The top and bottom of a white headboard's face frame are closed by a horizontal member between two uprights, 1,424 mm apart and standing 19 mm proud of the backing board. Measured from the member's centre line, the board's edge is 44 mm to one side, where the member must finish flush, and two lighter dividers, 13 mm proud, butt against it 44 mm to the other side. From its middle, 4.8 mm wood screws come through the board at ±240 and ±560 mm and reach 10 mm into it; the bottom member also takes leg screws at ±624 mm, reaching 11 mm, and 40,000 members a year are needed, half of them for the top.

Length and width follow from the neighbours: 1,424 mm between the uprights, and 88 mm from the board's edge to the dividers. Thickness is the open choice. At 16 mm the face falls midway between the uprights and the dividers, so each joint has a clear 3 mm step and never has to be flush. It also stops the leg screws' tips 5 mm short of the face, 3 mm of it solid wood beyond the pilots.

MDF paints well on its cut edges and needs no banding. The piece is crosscut from a ripped strip with 1 mm eased long edges, then drilled from the back. Its six pilots are 3.5 mm across and 13 mm deep, which gives the tips room and keeps 3 mm of unbroken face.

The pilots are symmetrical about the middle, and both members get all six. The top one leaves its end pair empty, covered by the board, and the shop makes and packs one part instead of two.

CAD program (FreeCAD, mm):

```python
"""Rail. Upper or lower rail; the lower one's end pilots take the legs' inner screws."""

import FreeCAD as App
import Part
from FreeCAD import Vector

FRAME_L = 1600
STRIP_W = 88  # stiles and rails
RAIL_T = 16
MUNTIN_X = 240
EDGE_R = 1  # eased long edges of the strips, cap and legs
RAIL_L = FRAME_L - 2 * STRIP_W
PILOT_D = 3.5
RAIL_PILOT = 13
MOUNT_X = 624  # the legs' inner screws, into the thinner lower rail: a washer holds each tip back
RAIL_X = 560
RAIL_XS = (-RAIL_X, -MUNTIN_X, MUNTIN_X, RAIL_X)
RAIL_PILOTS = [(x, 0) for x in (-MOUNT_X, *RAIL_XS, MOUNT_X)]

rail = Part.makeBox(RAIL_L, STRIP_W, RAIL_T, Vector(-RAIL_L / 2, -STRIP_W / 2, -RAIL_T))
long_edges = [e for e in rail.Edges if abs(e.Length - RAIL_L) < 1e-6]
rail = rail.makeFillet(EDGE_R, long_edges)

pilots = [
    Part.makeCylinder(PILOT_D / 2, RAIL_PILOT, Vector(x, y, 0), Vector(0, 0, -1))
    for x, y in RAIL_PILOTS
]
rail = rail.cut(pilots)

result = rail
Part.show(result)
```
